The crankcase of a plunger pump is open at the back, and this cover closes it against splashing oil. Positions are from the crankshaft's axis. The flat joint face is 112 mm wide and 107 mm high. Its opening is 102 mm wide up to 28 mm above and below the axis and narrows to 75 mm at 47.7 mm, with 6 mm corners. Four M6 threads lie 49.3 mm to each side and 44.2 mm up and down, for screws 16 mm long with 12 mm washers. Oil stands at the height of the axis; the user reads it through a G3/4 sight glass and drains it through a G1/4 plug, both with 9 mm of thread. The case is vented, so there is no pressure. It works in a damp cabinet, and 8,000 are made yearly.

With no pressure behind it, the cover needs only to stay flat at the joint and give two fittings enough thread. It is die cast in A380, faced on both sides, tapped and painted.

The flange is 4 mm thick. The middle is dished outward to 9.5 mm with a 3 mm wall, which is stiffer than a flat sheet of that thickness. Bosses of 36 and 22 mm rise to 10 mm, so the sight glass and plug have their full thread.

An O-ring of 2 mm cord follows the opening in a groove 0.6 mm outside it. The groove is 1.5 mm deep for a squeeze of 25 %, and its sides have 3° of draft so that the die forms it.

The sight glass sits on the axis, at the oil's level. The drain is 34 mm below, as low as its boss fits inside the dish; about 8 mm of oil stays in the bottom.

The model, in FreeCAD:

```python
"""Rear cover, lying on its joint face at z = 0.

The origin is level with the crankshaft's axis; y is up on the pump and z points out of the crankcase.
"""

from math import cos, radians, sin, sqrt, tan

import FreeCAD as App
import Part
from FreeCAD import Vector

STOCK = 0.5
DRAFT = 1.5
CASE_W, CASE_H, CROWN, CASE_R = 56, 53.5, 2.6, 8
ROOM = ((51, 28), (37.5, 47.7))
ROOM_R = 6
REAR_BOLTS = [(y * 49.3, z * 44.2) for y, z in ((-1, 1), (1, 1), (1, -1), (-1, -1))]
LID_T, LID_H, LID_WALL, LID_BOSS, LID_GROOVE, GROOVE_DRAFT = 4, 9.5, 3, 10, (0.6, 2.7, 1.5), 3
GAUGE, DRAIN = (0, 26.44, 1.814, 36), (-34, 13.16, 1.337, 22)  # G3/4 and G1/4: height, thread, pitch, boss


def slope(angle):
    return tan(radians(angle))


def case_outline(grow=0):
    """The crankcase seen from behind: crowned above and below, with drafted sides."""
    x = CASE_W - (CASE_H - CROWN) * slope(DRAFT)
    crown_r = (x**2 + CROWN**2) / (2 * CROWN)
    crown_y = CASE_H - crown_r
    c, s = cos(radians(DRAFT)), sin(radians(DRAFT))

    # centre of the corner's fillet, which touches the side and the crown
    across = CASE_W * c - CASE_R
    along = crown_y * c + sqrt((crown_r - CASE_R) ** 2 - (across - crown_y * s) ** 2)
    centre = Vector(across * c - along * s, across * s + along * c, 0)
    to_side = Vector(c, s, 0)
    to_crown = (centre - Vector(0, crown_y, 0)).normalize()
    to_corner = (to_side + to_crown).normalize()

    right = [centre + d * (CASE_R + grow) for d in (to_side, to_corner, to_crown)]
    left = [Vector(-p.x, p.y, 0) for p in reversed(right)]
    side = Vector(CASE_W + grow / c, 0, 0)
    top = Vector(0, CASE_H + grow, 0)
    edges = []
    for sign in (1, -1):
        p = [v * sign for v in (side, *right, top, *left, side * -1)]
        edges += [
            Part.LineSegment(p[0], p[1]).toShape(),
            Part.Arc(p[1], p[2], p[3]).toShape(),
            Part.Arc(p[3], p[4], p[5]).toShape(),
            Part.Arc(p[5], p[6], p[7]).toShape(),
            Part.LineSegment(p[7], p[8]).toShape(),
        ]
    return Part.Wire(edges)


def opening(grow=0):
    """The crankcase's open back, or an outline that runs parallel to it."""
    quarter = [*ROOM, *[(-y, z) for y, z in ROOM[::-1]]]
    points = [Vector(y, z, 0) for y, z in [*quarter, *[(-y, -z) for y, z in quarter]]]
    outline = Part.makePolygon(points + points[:1])
    return outline.makeOffset2D(-ROOM_R).makeOffset2D(ROOM_R + grow)  # rounds the corners


def drafted(outline, grow, start, end, angle):
    """A solid from height start to height end, narrowing by the angle on the way."""
    inset = abs(end - start) * slope(angle)
    first = outline(grow).translated(Vector(0, 0, start))
    last = outline(grow - inset).translated(Vector(0, 0, end))
    return Part.makeLoft([first, last], True, True)


def lid_blank():
    """The rear cover as cast: a dished plate with an O-ring groove and bosses for gauge and drain."""
    start, width, depth = LID_GROOVE
    # widens from its floor to the joint face
    channel = drafted(opening, start + width, depth, -STOCK, -GROOVE_DRAFT).cut(
        drafted(opening, start, depth, -STOCK, GROOVE_DRAFT)
    )

    plate = drafted(case_outline, 0, -STOCK, LID_T, 2)
    dish = drafted(opening, -0.5, LID_T, LID_H, 5)
    hollow = drafted(opening, -0.5 - LID_WALL, -STOCK, LID_H - LID_WALL, 5)
    ceiling = max(hollow.Faces, key=lambda face: face.CenterOfMass.z)
    hollow = hollow.makeFillet(1.5, ceiling.Edges)
    lid = plate.fuse(dish).cut(hollow).cut(channel)

    for y, _, _, d in (GAUGE, DRAIN):
        lower = Part.makeCone(d / 2 - 0.4, d / 2, LID_H - 1.5, Vector(0, y, 0.5))
        upper = Part.makeCone(d / 2, d / 2 - 0.1, LID_BOSS + STOCK - LID_H + 1, Vector(0, y, LID_H - 1))
        lid = lid.fuse(lower.fuse(upper))
    for y, z in REAR_BOLTS:
        lid = lid.cut(Part.makeCone(3.25, 3.5, LID_T + 2, Vector(y, z, -1)))
    return lid


result = lid_blank().common(Part.makeBox(150, 150, LID_BOSS, Vector(-75, -75, 0)))
for y, d, _, _ in (GAUGE, DRAIN):
    result = result.cut(Part.makeCylinder(d / 2, LID_BOSS + 2 * STOCK, Vector(0, y, -STOCK)))
result = result.removeSplitter()
Part.show(result)
```
